A lantern's main light switch is worked by this button, pressed by a thumb, sometimes gloved, outdoors. With zero at the seat plane inside the shell, the shell's guide starts at 0.3 mm and is a tapered opening 14 mm high, 12.4 mm wide at its lower edge, its sides leaning in 3.5° towards the top, with 2.6 mm corners; it closes in by 0.6° a side going outward. The shell's outer skin lies about 4.5 mm above zero at the centre and leans back 10° towards the top. Behind the centre a switch plunger 3.5 mm across ends at −1 mm and needs 3.5 N over 0.25 mm; an indicator lamp begins 8.5 mm to one side. The button must not fall out. 100,000 a year.

The button is loose between switch and shell, so its shape alone must guide and retain it. It is moulded in ABS with a hollow back.

The body is 12 mm wide at its lower edge and 13.6 mm high, 0.2 mm clear of the guide all round. Its sides are drafted 0.6° to match. A flange 1 mm thick and 1 mm wider all round stays behind the guide. It has 0.3 mm of free play there, so the shell never holds the switch down, and it remains about 1.9 mm from the indicator.

The top is cut at 10° to lie parallel with the shell, about 1.5 mm proud, and its edge is rounded 0.9 mm for the thumb.

Inside, the roof is 1.6 mm thick and the side walls 1.4 mm. A central cross of two ribs, each about 2.5 mm across and 0.7 mm thick at the roof, reaches down to −1 mm and meets the plunger. The hollow avoids a solid lump that would sink on the visible face. A round post 2.5 mm thick could still leave a sink mark in the middle of it, as a 1.6 mm roof hides only about 1 mm (60%). The ribs keep to that even where they cross, at about 1 mm from corner to corner; ribs of 0.9 mm would measure 1.3 mm there.

The part in FreeCAD (millimetres):

```python
"""Light button."""

import math

import FreeCAD as App
import Part
from FreeCAD import Vector

DRAFT = 0.6
LIGHT_SIZE = (12, 13.6)
LEAN = 10
LIGHT_FACE = App.Placement(Vector(0, 0, 6), App.Rotation(Vector(1, 0, 0), -LEAN))  # leans with the shell
FLANGE = 1


def light_outline(grow, z):
    """The rounded trapezoid at height z, grown all round."""
    width, height = LIGHT_SIZE
    top = width / 2 - height / math.tan(math.radians(86.5))
    corners = [
        Vector(-width / 2, -height / 2, z),
        Vector(width / 2, -height / 2, z),
        Vector(top, height / 2, z),
        Vector(-top, height / 2, z),
    ]
    face = Part.Face(Part.makePolygon(corners + corners[:1]))
    return face.makeOffset2D(-2.4).makeOffset2D(2.4 + grow).Wires[0]  # rounds the corners


def light_key(grow, z0, z1, draft=0):
    """The key's rounded trapezoid, grown all round, from z0 up to z1."""
    inset = (z1 - z0) * math.tan(math.radians(draft))
    return Part.makeLoft([light_outline(grow, z0), light_outline(grow - inset, z1)], True, True)


def above_face(offset=0):
    """Everything over the leaning face."""
    box = Part.makeBox(40, 40, 10, Vector(-20, -20, offset))
    box.Placement = LIGHT_FACE
    return box


def rectangle(width, height, z):
    """A centred rectangle at height z."""
    x, y = width / 2, height / 2
    return Part.makePolygon([
        Vector(-x, -y, z),
        Vector(x, -y, z),
        Vector(x, y, z),
        Vector(-x, y, z),
        Vector(-x, -y, z),
    ])


def rib(width, height):
    """One rib of the cross, drafted toward the plunger."""
    narrowing = 2 * (8 + FLANGE) * math.tan(math.radians(DRAFT))
    return Part.makeLoft(
        [rectangle(width - narrowing, height - narrowing, -FLANGE), rectangle(width, height, 8)],
        True,
        True,
    )


# cross of thin ribs, left standing in the room: no sink mark on the face
cross = rib(2.6, 0.75).fuse(rib(0.75, 2.6)).removeSplitter()
room = light_key(-1.4, -FLANGE, 8, 1).cut(above_face(-1.6)).cut(cross)

key = light_key(0, 0, 8, DRAFT).cut(above_face())
top_face = max(key.Faces, key=lambda face: face.CenterOfMass.z)
key = key.makeFillet(0.9, top_face.Edges)

result = key.fuse(light_key(1, -FLANGE, 0)).cut(room).removeSplitter()
Part.show(result)
```
